- Keeps grinding dust and spatter off the rails and screw of a machine bed, while a carriage passes both under and over it.
- Two end blocks carry it, their inner faces 1038 mm apart and their tops level. They are 310 mm wide, with their top corners cut off by 11 mm at 45°. Each has four M4 threads, 7 mm in from that face, at 34 and 100 mm to each side of the middle.
- Heights from the block tops: the carriage's upper plate passes at +3.5 and its lower body at −9.5. Two plastic pads on the carriage, 100 mm to each side of the middle, reach to −0.5.
- The carriage's uprights stand 158 mm from the middle.
- Fixed walls below, 147 to 155 mm from the middle, have their tops at −19.5.
- People will lean on it, and it must spring back.
- It goes in endways, with the carriage in place. 30 a year.

Only 13 mm of height is free, and the cover must bridge 1038 mm. A flat 1.5 mm sheet would sag about 30 mm under its own weight. Folding each long edge down, to 8 mm overall, cuts that to about 6 mm. The carriage's pads lift it where the carriage passes, and there the folds clear the lower body by 2.5 mm.

At 308 mm wide, it leaves 4 mm to the uprights and its edges stand over the walls. Someone leaning at mid-span pushes the edges down 13 mm onto the walls, which then take the weight. The folds see about 215 MPa at that point, and S355 would spring back from that. Nearer a block it would not: the folds bend down to the walls over a shorter length, and 500 N at 150 mm from a block brings them to about 670 MPa. The sheet is therefore S700MC, a cold-forming steel of at least 700 MPa yield, which springs back from that too, with some 30 MPa in hand. It may crack if folded tighter than 1.5 times its thickness, which is 2.25 mm here, so the folds have an inside radius of 2.5 mm.

These stresses hold only while the cover's ends can tilt on the blocks. Tight screws would clamp them: leaning at mid-span would then bring the folds to about 430 MPa. The 500 N near a block would bend the tongues with 55 N m, which is 490 MPa over their full width and past 700 MPa beside the screws, so they would stay bent even in S700MC. The screws must therefore be set in thread lock with 1 mm left free under their heads. The ends tilt by up to 0.08 rad, which lifts the tongues by 0.9 mm at the far side of the heads.

Flat tongues, 14 mm long, continue the top onto the end blocks and take the screws. The folds stop short of the blocks. On the way in, they pass over the blocks' cut corners with 2 mm to spare.

The sheet is laser-cut and folded. The edges of flanges and tongues are chamfered, because hands draw it in and out.

CAD program (CadQuery, mm):

```python
"""Way cover."""

import cadquery as cq

CLEAR = {3: 3.4, 4: 4.5, 5: 5.5, 6: 6.6, 8: 9, 10: 11, 12: 13.5}  # ISO 273 medium
EDGE_BREAK = 0.3  # chamfer on the cut edges of plates that are too large to tumble

BED_X0 = -950
BED_X1 = 128
BED_L = BED_X1 - BED_X0
BED_END_T = 20
BED_SPAN = BED_L - 2 * BED_END_T
COVER_T, COVER_W, COVER_FLANGE, COVER_TONGUE, COVER_SCREW_Y = 1.5, 308, 8, 14, [-100, -34, 34, 100]  # leant on, its edges land on the walls
COVER_L, COVER_TONGUE_W = BED_SPAN - 1, COVER_W - 8 * COVER_T
COVER_R = 2.5  # inside the folds; S700MC may crack below 1.5 times its thickness
COVER_SCREW_IN = 7  # from the bed end's inner face
COVER_HOLES = [(x, y) for x in (-BED_SPAN / 2 - COVER_SCREW_IN, BED_SPAN / 2 + COVER_SCREW_IN) for y in COVER_SCREW_Y]

tongues = (
    cq.Workplane("XY")
    .box(BED_SPAN + 2 * COVER_TONGUE, COVER_TONGUE_W, COVER_T, centered=(True, True, False))
    .edges("|Y")
    .chamfer(EDGE_BREAK)
)

inside = (
    cq.Workplane("XY", origin=(0, 0, COVER_T - COVER_FLANGE))
    .box(COVER_L, COVER_W - 2 * COVER_T, COVER_FLANGE - COVER_T, centered=(True, True, False))
    .edges("|X and >Z")
    .fillet(COVER_R)
)
folded = (
    cq.Workplane("XY", origin=(0, 0, COVER_T - COVER_FLANGE))
    .box(COVER_L, COVER_W, COVER_FLANGE, centered=(True, True, False))
    .edges("|X and >Z")
    .fillet(COVER_R + COVER_T)
    .cut(inside)
    .faces("<Z")
    .edges()
    .chamfer(EDGE_BREAK)
)

cover = tongues.union(folded)
holes = (
    cq.Workplane("XY", origin=(0, 0, -COVER_T))
    .pushPoints(COVER_HOLES)
    .circle(CLEAR[4] / 2)
    .extrude(3 * COVER_T)
)

result = cover.cut(holes)
```
